A hinged guard door needs a clear filling, so that a technician can watch the machine with the door shut. The door's frame has an opening 830 mm wide and 333 mm high. Round all four sides of it runs a slot 8.2 mm wide and 14 mm deep, and the pane goes in from above before the top rail is fitted. Someone may lean on the middle with 100 N. The door works indoors between 5 and 40 °C and is swung by hand; a self-adhesive sign goes on the outside. Ten panes are needed a year.

Polycarbonate stays clear and doesn't shatter when it is knocked. An 8 mm sheet fills the 8.2 mm slot without a gasket. Extruded sheet is commonly sold to ±5%, though, which is 7.6 to 8.4 mm, and the thickest won't go in: measure each sheet, and where it is over 8.1 mm, rout a rim 15 mm wide down to 8 mm all round. With 100 N in the middle it bends about 0.017 × 100 × 333²/114,000 = 1.7 mm; a 4 mm sheet would bend eight times as far and rattle in the slot.

The pane is 856 × 360 mm. It stands on the lower slot's floor, 14 mm deep, and reaches 13 mm into the other three, which leaves 1 mm to grow at each side and at the top. Polycarbonate grows about 42 millionths per degree more than aluminium: 856 × 0.000042 × 35 = 1.3 mm over the whole range, within the 2 mm across the width.

It is a plain rectangle with no holes, since the slots hold it. It is routed from sheet.

CAD program (FreeCAD, mm):

```python
"""Door pane."""

import FreeCAD as App
import Part
from FreeCAD import Vector

GRID = 45
SLOT_DEEP = 14
CAP_T = 4
PANE_T, PANE_GRIP = 8, SLOT_DEEP - 1  # a pane has room to grow at its sides and top
DOOR_Y, DOOR_Z = (50, 970), (1047, 1478)
DOOR_STILE_L = DOOR_Z[1] - DOOR_Z[0] - 2 * CAP_T
DOOR_RAIL_L = DOOR_Y[1] - DOOR_Y[0] - 2 * GRID
width = DOOR_RAIL_L
height = DOOR_STILE_L - 2 * GRID

sheet = Part.makeBox(
    width + 2 * PANE_GRIP,
    height + SLOT_DEEP + PANE_GRIP,
    PANE_T,
    Vector(-PANE_GRIP, -SLOT_DEEP, 0),
)

result = sheet
Part.show(result)
```
